This is the last gear of a robot's elbow drive. It is fixed to the elbow's axle, and the pinion walks round it.

Datum: the face of the axle's flange; positive is away from the lower arm.

- Flange: 92 mm across, from -10 to 0. Beyond it a 55.97 mm pilot reaches +18. A spacer of 0 to 3 mm, usually 1.5, lies on the face.
- The flange offers nine M6 threads and one 6 mm pin on a 74 mm circle, at ten equal places.
- Pinion: module 1.5, 12 teeth, shift +0.4, 81 mm away, toothed from -11 to +21. Each flank leans 1°; its teeth are thickest at -10 and standard at +6.5.
- Other parts leave room from -12 to +21 and 150 mm across.
- Torque: 165 N m lasting, 300 N m for moments.
- Oil bath; 1,500 a year.

At 81 mm the mate of a 12-tooth pinion has 96 teeth, with a shift of -0.4 and tips at 145.8 mm. Its flanks lean 1° the opposite way to the pinion's, so that sliding the pinion closes the play. The last millimetre at the thick end falls back again, which keeps an edge from bearing.

The wheel is 27 mm wide. At 165 N m the teeth carry 2.3 kN and see about 1,090 MPa, which case-hardened 16MnCr5 endures. Each flank is hobbed separately before hardening.

A 94 mm recess takes in the flange, so the wide teeth cost little length. The remaining web, 16.5 mm thick, has counterbores that sink the nine screw heads.

The 56 mm bore is ground after hardening and centres the wheel. The pin sits in a radial slot, because hardening shifts holes and a second tight fit would fight the bore. The screws' friction carries the torque: 9 x 16 kN x 0.12 x 0.037 m = 640 N m.

The part in build123d (millimetres):

```python
"""Elbow wheel. The datum, the face of the axle's flange, lies at z = 42; z is positive away from the lower arm."""

import math
from collections import namedtuple
from build123d import *

DRAFT = 1.5


def polar(radius, angle, about=(0, 0)):
    return (about[0] + radius * math.cos(math.radians(angle)), about[1] + radius * math.sin(math.radians(angle)))


def circle_of(count, diameter, start=0, about=(0, 0)):
    return [polar(diameter / 2, start + 360 * k / count, about) for k in range(count)]


def belt_corners(circles, grow=0):
    """For each circle (x, y, r) of an anticlockwise outline: the start, middle and end of its arc. A negative r is a hollow corner."""
    circles = [(x, y, r + grow) for x, y, r in circles]
    outward = [math.degrees(math.atan2(b[1] - a[1], b[0] - a[0]) - math.acos((a[2] - b[2]) / math.dist(a[:2], b[:2]))) for a, b in zip(circles, circles[1:] + circles[:1])]
    sweeps = [(outward[k] - outward[k - 1]) % math.copysign(360, c[2]) for k, c in enumerate(circles)]
    return [[polar(c[2], outward[k - 1] + share * sweeps[k], c[:2]) for share in (0, 0.5, 1)] for k, c in enumerate(circles)]


def belt(circles, grow=0):
    """The outline that a belt takes round these circles."""
    if len(circles) == 1:
        return Wire.make_circle(circles[0][2] + grow, Plane((*circles[0][:2], 0)))
    arcs = belt_corners(circles, grow)
    return Wire([edge for a, b in zip(arcs, arcs[1:] + arcs[:1]) for edge in (Edge.make_three_point_arc(*a), Edge.make_line(a[2], b[0]))])


def slab(circles, z0, z1, edge=0, draft=DRAFT, grow=0, plane=Plane.XY):
    """An outline drawn from z0 to z1 with draft, and its edge at z1 rounded."""
    ends = [plane.offset(z) * belt(circles, grow - abs(z - z0) * math.tan(math.radians(draft))) for z in (z0, z1)]
    solid = Solid.make_loft(ends, ruled=True) if draft else Solid.extrude(Face(ends[0]), plane.z_dir * (z1 - z0))
    if edge:
        solid = solid.fillet(edge, solid.faces().sort_by(Axis(plane.origin, plane.z_dir * (z1 - z0)))[-1].edges())
    return solid


def across(circles, y0, y1, edge=0, draft=DRAFT, grow=0):
    """The same for an outline in x and z, drawn along y."""
    return slab(circles, -y0, -y1, edge, draft, grow, Plane.XZ)


def along(circles, x0, x1, edge=0, draft=DRAFT, grow=0):
    """The same for an outline in y and z, drawn along x."""
    return slab(circles, x0, x1, edge, draft, grow, Plane.YZ)


def slot(a, b, width):
    return [(*a, width / 2), (*b, width / 2)]


Side = namedtuple("Side", "way cuts tilt", defaults=[(0, 0, 0)])
Facing = namedtuple("Facing", "outline floor")
Pocket = namedtuple("Pocket", "outline top floor")
Bores = namedtuple("Bores", "points d top floor")  # flat-bottomed, with play
Seats = namedtuple("Seats", "points d top floor")  # fine-bored, with a lead-in
SealSeats = namedtuple("SealSeats", "points d top floor")  # fine-bored at the end of a wider way, from which a ramp leads in
Drilled = namedtuple("Drilled", "points d top depth")
Reamed = namedtuple("Reamed", "points d top depth")
Tapped = namedtuple("Tapped", "points d top depth pitch", defaults=[None])
Spigot = namedtuple("Spigot", "at d outline top floor")  # a face with a round pilot left standing on it
BackFace = namedtuple("BackFace", "at d through floor width", defaults=[8])  # on the far side of a wall, cut through its bore; if narrow, a groove in it
Groove = namedtuple("Groove", "points top")  # each axis has a pair as its zero marks: one blade lies in both
GROOVE_WIDTH, GROOVE_DEPTH = 3, 1.5
COARSE = {3: 0.5, 4: 0.7, 5: 0.8, 6: 1, 8: 1.25, 10: 1.5, 12: 1.75, 16: 2}
DRILL_POINT, LEAD_IN, FACING_HEIGHT, FACING_MARGIN = 140, 0.6, 14, 4
SEAL_WAY, RAMP_ANGLE = 1, 30  # how much wider than its seat the way of a seal is


def in_space(way, point, level):
    a, b = point[:2]
    return Vector({"X": (level, a, b), "Y": (a, level, b), "Z": (a, b, level)}[way[1]])


def outward(way):
    return in_space(way, (0, 0), int(way[0] + "1"))


def seat_on(way, point, level):
    """The place of something that sits on a side, with its z pointing out of the work."""
    return Plane(in_space(way, point, level), in_space(way, (1, 0), 0), outward(way)).location


def spun(profile):
    """A profile of (radius, z) revolved about z."""
    return Solid.revolve(Face(Wire.make_polygon([(r, 0, z) for r, z in profile])), 360, Axis.Z)


def pilot_hole(cut):
    """Diameter and depth of the drill that goes before a tap or a reamer."""
    if isinstance(cut, Tapped):
        pitch = cut.pitch or COARSE[cut.d]
        return cut.d - pitch, cut.depth + 2 * pitch
    return (cut.d - 0.2, cut.depth + 1) if isinstance(cut, Reamed) else (cut.d, cut.depth)


def removed(way, cut):
    """The solids that a feature takes away."""
    out, prism = int(way[0] + "1"), {"X": along, "Y": across, "Z": slab}[way[1]]
    if isinstance(cut, Facing):
        return [prism(cut.outline, cut.floor, cut.floor + out * FACING_HEIGHT, draft=0, grow=FACING_MARGIN)]
    if isinstance(cut, Pocket):
        return [prism(cut.outline, cut.floor, cut.top, draft=0)]
    if isinstance(cut, Groove):
        return [prism(slot(*cut.points, GROOVE_WIDTH), cut.top - out * GROOVE_DEPTH, cut.top + out * GROOVE_WIDTH, draft=0)]
    if isinstance(cut, Spigot):
        return [prism(cut.outline, cut.floor, cut.top, draft=0, grow=FACING_MARGIN).cut(prism([(*cut.at, cut.d / 2)], cut.floor, cut.top, draft=0))]
    if isinstance(cut, BackFace):
        return [prism([(*cut.at, cut.d / 2)], cut.floor, cut.floor - out * cut.width, draft=0)]
    r = cut.d / 2
    if isinstance(cut, (Bores, Seats, SealSeats)):
        mouth = {Bores: [(r, 0)], Seats: [(r, -LEAD_IN), (r + LEAD_IN, 0)], SealSeats: [(r, -SEAL_WAY / 2 / math.tan(math.radians(RAMP_ANGLE))), (r + SEAL_WAY / 2, 0)]}[type(cut)]
        profile = [(0, -abs(cut.top - cut.floor)), (r, -abs(cut.top - cut.floor)), *mouth, (0, 0)]
    else:
        d, depth = pilot_hole(cut)
        widened = [] if isinstance(cut, Drilled) else [(d / 2, -cut.depth), (r, -cut.depth)]
        profile = [(0, -depth - d / 2 / math.tan(math.radians(DRILL_POINT / 2))), (d / 2, -depth), *widened, (r, 0), (0, 0)]
    return [seat_on(way, point, cut.top) * spun(profile) for point in cut.points]


def machine(sides):
    """Cuts the features of each side from the part that is being built."""
    for way, cuts, tilt in sides:
        add([Rot(*tilt).inverse() * solid for cut in cuts for solid in removed(way, cut)], mode=Mode.SUBTRACT, clean=False)


Turned = namedtuple("Turned", "start outside inside chamfer taper", defaults=[(), 0.5, 0])
BORE_CHAMFER = 0.5


def stepped(start, steps, edge, side):
    """The corners (radius, z) of a row of steps, each outer corner chamfered. side: 1 for the outside, -1 for a bore."""
    points, z = [], start
    for k, (d, end) in enumerate(steps):
        before, after = (min(edge, (end - z) / 2, max(math.floor(5 * side * round(d - steps[j][0], 2)) / 20, 0)) if 0 <= j < len(steps) else min(edge, 0.5 + d / 100) for j in (k - 1, k + 1))
        before, after = (c if c > 0.25 and d else 0 for c in (before, after))
        points += [(d / 2 - side * before, z), (d / 2, z + before), (d / 2, end - after), (d / 2 - side * after, end)]
        z = end
    return list(dict.fromkeys(points))


def tapered(shape, corners):
    return [(r - shape.taper / 2 * max(shape.outside[0][1] - z, 0), z) for r, z in corners]


def turn(shape):
    """Revolves a turned piece's half section."""
    bore = shape.inside or [(0, shape.outside[-1][1])]
    with BuildSketch(Plane.XZ) as half:
        Polygon(*tapered(shape, stepped(shape.start, shape.outside, shape.chamfer, 1)), *reversed(stepped(shape.start, bore, BORE_CHAMFER, -1)), align=None)
    revolve(half.sketch, Axis.Z)


class Gear(namedtuple("Gear", "module teeth shift topped", defaults=[0, 0])):
    """topped: so many modules are turned off the tips."""

    @property
    def tip(self):
        return round(self.module * (self.teeth + 2 * (1 + self.shift - self.topped)), 2)

    def centres(self, other):
        return self.module * (self.teeth + other.teeth) / 2

    def half_tooth(self, radius, backlash):
        """Half the angle that a tooth takes at this radius, in degrees."""
        pressure = math.radians(20)
        there = math.acos(min(self.module * self.teeth / 2 * math.cos(pressure) / radius, 1))
        thickness = math.pi / 2 + 2 * self.shift * math.tan(pressure) - backlash / self.module
        return math.degrees(thickness / self.teeth + math.tan(pressure) - pressure - math.tan(there) + there)

    def meshing(self, other, phase, direction):
        """How far this gear is turned to mesh with another, which is turned by phase and sees it in that direction."""
        return direction + 180 - (180 - (direction - phase) * other.teeth) / self.teeth


BACKLASH = 0.04  # off each straight tooth, when hard
FLANK_LEAN, END_RELIEF = 1, 1  # a wedge tooth: degrees on each flank; so far from a wheel's thick end they fall back again, and no edge bears


class Wedge(namedtuple("Wedge", "level thickest way")):
    """Teeth that have their standard thickness at this level, and grow that way along z up to their thickest place."""

    def thinner(self, z):
        return 2 * math.tan(math.radians(FLANK_LEAN)) * self.way * (self.level - z)

    def levels(self, shape):
        """The thin end, the thickest place, and the level as far beyond it, where the teeth would be as thin again."""
        thin = toothed(shape)[self.way < 0]
        return thin, self.thickest, 2 * self.thickest - thin


Key = namedtuple("Key", "width length sunk proud")  # DIN 6885 A; depths in shaft and hub


def tooth_outline(gear, thinner=BACKLASH):
    """Involute flanks as arcs, with a tooth on +x. The tips stand a little beyond the blank, which sets them."""
    root, top = gear.tip / 2 - (2.25 - gear.topped) * gear.module, gear.tip / 2 + 0.05
    foot = max(root, gear.module * gear.teeth / 2 * math.cos(math.radians(20)))
    radii = [foot + (top - foot) * share for share in ((0, 0.15, 0.35, 0.65, 1) if gear.teeth < 20 else (0, 0.5, 1))]
    sides = [[polar(r, 360 * k / gear.teeth + way * gear.half_tooth(r, thinner)) for r in (root, *radii)] for k in range(gear.teeth) for way in (-1, 1)]
    flanks = [Edge.make_three_point_arc(*side[i:i + 3]) for side in sides for i in range(1, len(radii), 2)]
    feet = [Edge.make_line(*side[:2]) for side in sides if foot > root]
    lands = [Edge.make_line(sides[k - 1][-(k % 2)], side[-(k % 2)]) for k, side in enumerate(sides)]
    return Face(Wire([*flanks, *feet, *lands]))


def turned_piece(shape, gear=None, sides=(), key=None, wedge=None):
    """A piece of revolution, with teeth on its largest step, milled and drilled features, and a keyway in its bore."""
    with BuildPart() as piece:
        turn(shape)
        machine(sides)
        if key:
            with BuildSketch(Plane.XY.offset(shape.start)):
                Rectangle(shape.inside[0][0] / 2 + key.proud, key.width, align=(Align.MIN, Align.CENTER))
            extrude(amount=shape.outside[-1][1] - shape.start, mode=Mode.SUBTRACT)
        if wedge:
            (low, high), thick = (z + beyond for z, beyond in zip(toothed(shape), (-1, 1))), wedge.thickest
            sections = [Pos(0, 0, z) * tooth_outline(gear, wedge.thinner(thick - wedge.way * abs(z - thick))).outer_wire() for z in (low, thick, high)]
            add(slab([(0, 0, gear.tip)], low, high, draft=0) - Solid.make_loft(sections, ruled=True), mode=Mode.SUBTRACT, clean=False)
        elif gear:
            extrude(Pos(0, 0, shape.start - 1) * tooth_outline(gear), shape.outside[-1][1] - shape.start + 2, dir=(0, 0, 1), mode=Mode.INTERSECT, clean=False)
    return piece.part


def toothed(shape):
    """From where to where the largest step runs."""
    k = shape.outside.index(max(shape.outside))
    return shape.outside[k - 1][1] if k else shape.start, shape.outside[k][1]


Motor = namedtuple("Motor", "square corner length spigot circle screw stub stub_length bore bore_depth watts torque amps brake_amps grams")
MAIN_MOTOR = Motor(90, 116, 165, 80, 100, 8, 19, 22, 10, 22, 1200, 4.2, 4.5, 0.5, 4700)
ELBOW_MOTOR = Motor(80, 104, 115, 50, 90, 5, 14, 18, 7, 16, 550, 1.7, 2.2, 0.35, 2500)
SLIP = 0.03
SHIM = 1


def over(d):
    """A journal that a bearing's ring is pressed on."""
    return round(d + 0.01 + (d / 3000 if d >= 30 else 0), 2)


MAIN_BEARING = (90, 125, 23)
ELBOW_BEARING = (60, 85, 17)
ELBOW_TAIL_BEARING = (30, 55, 17)
MAIN_SEAL = (90, 110, 12)
ELBOW_SEAL = (60, 80, 8)
Drive = namedtuple("Drive", "name motor motor_pinion first pinion wheel key seam front_bearing cone tail_bearing tail seal shaft spring "
                            "teeth_from first_from first_to floor motor_face flange_to wheel_shim wheel_from wheel_to bolts wheel_bolts")
Shaft = namedtuple("Shaft", "bearings start shoulder end")
Spring = namedtuple("Spring", "outside wire coils free fitted plunger")
Bolts = namedtuple("Bolts", "places circle screw dowel dowels", defaults=[2])
MAIN = Drive("Main", MAIN_MOTOR, Gear(1, 12, 0.4), Gear(1, 158, -0.4), Gear(2, 12, 0.4, 0.15), Gear(2, 120, -0.4), Key(6, 14, 3.5, 2.8),
             seam=43, front_bearing=MAIN_BEARING, cone=42, tail_bearing=MAIN_BEARING, tail=102, seal=MAIN_SEAL,
             shaft=Shaft(("NU204", "NU203"), 28, 104, 116), spring=Spring(8, 1.1, 12, 36.5, 20, 16),
             teeth_from=42, first_from=83, first_to=98, floor=104, motor_face=126, flange_to=56, wheel_shim=2, wheel_from=46, wheel_to=79,
             bolts=Bolts(10, 70, 10, 8), wheel_bolts=Bolts(10, 120, 8, 8, 1))
ELBOW = Drive("Elbow", ELBOW_MOTOR, Gear(0.7, 12, 0.4), Gear(0.7, 154, -0.4), Gear(1.5, 12, 0.4, 0.15), Gear(1.5, 96, -0.4), Key(5, 10, 3, 2.3),
              seam=30, front_bearing=ELBOW_BEARING, cone=30, tail_bearing=ELBOW_TAIL_BEARING, tail=74, seal=ELBOW_SEAL,
              shaft=Shaft(("HK1512", "HK1412"), 15.5, 74, 89.5), spring=Spring(5, 0.7, 13, 25.5, 15, 12),
              teeth_from=31, first_from=63, first_to=73, floor=77, motor_face=95, flange_to=42, wheel_shim=1.5, wheel_from=33, wheel_to=60,
              bolts=Bolts(8, 42, 8, 6), wheel_bolts=Bolts(10, 74, 6, 6, 1))
CABLE_BORE = 50
SLOT_PLAY = 0.1
SLOT_TRAVEL = 0.5
TRACK_RELIEF = 0.1  # an axle's seal track is thinner than the bearing that passes over it
WHEEL_SCREW = {"Main": 25, "Elbow": 20}
AXLES = {"Main": Turned(0, [(90 - TRACK_RELIEF, 18), (over(90), MAIN.cone + SHIM), (100, 44), (140, MAIN.flange_to), (100 - SLIP, MAIN.tail), (over(90), 125), (80, 140)],
                        [(CABLE_BORE, 140)], 1.5),
         "Elbow": Turned(0, [(60 - TRACK_RELIEF, 12), (over(60), ELBOW.cone + SHIM), (66, 32), (92, ELBOW.flange_to), (56 - SLIP, ELBOW.wheel_to), (36, ELBOW.tail), (over(30), 90)],
                         [(20, 60), (0, 90)], 1)}


def screw_places(bolts, about=(0, 0)):
    return [p for k, p in enumerate(circle_of(bolts.places, bolts.circle, 0, about)) if k % (bolts.places // bolts.dowels)]


def dowel_slot(bolts, top, floor, side=1):
    return Pocket(slot(*((side * bolts.circle / 2 + way * SLOT_TRAVEL, 0) for way in (-1, 1)), bolts.dowel + SLOT_PLAY), top, floor)


def clear(screw):
    return {3: 3.4, 4: 4.5, 5: 5.5, 6: 6.6, 8: 9, 10: 11, 12: 13.5, 16: 18}[screw]


def wheel_shape(drive):
    flange, pilot = (AXLES[drive.name].outside[k][0] for k in (3, 4))
    return Turned(drive.wheel_from, [(drive.wheel.tip, drive.wheel_to)], [(flange + 2, drive.flange_to + drive.wheel_shim), (pilot + SLIP, drive.wheel_to)], 0)


def wheel_screw_seat(drive):
    return AXLES[drive.name].outside[2][1] + drive.wheel_shim + WHEEL_SCREW[drive.name]


def wheel_sides(drive):
    bolts, through = drive.wheel_bolts, drive.flange_to + drive.wheel_shim - 1
    windows = [Bores(circle_of(14, 182), 25, drive.wheel_to, drive.wheel_from - 0.5)] if drive is MAIN else []
    return [Side("+Z", [Bores(screw_places(bolts), bolts.screw * 1.5 + 2, drive.wheel_to, wheel_screw_seat(drive)),
                        Drilled(screw_places(bolts), clear(bolts.screw), drive.wheel_to, drive.wheel_to - through), dowel_slot(bolts, drive.wheel_to, through), *windows])]


def wedge_pair(module, pinion_thickest, wheel_to):
    """The teeth of a pinion and of its wheel."""
    level = pinion_thickest + 11 * module
    return Wedge(level, pinion_thickest, -1), Wedge(level, wheel_to - END_RELIEF, 1)


def wedges(drive):
    return wedge_pair(drive.wheel.module, drive.wheel_from - END_RELIEF, drive.wheel_to)


drive = ELBOW

result = turned_piece(wheel_shape(drive), drive.wheel, wheel_sides(drive), wedge=wedges(drive)[1])
```
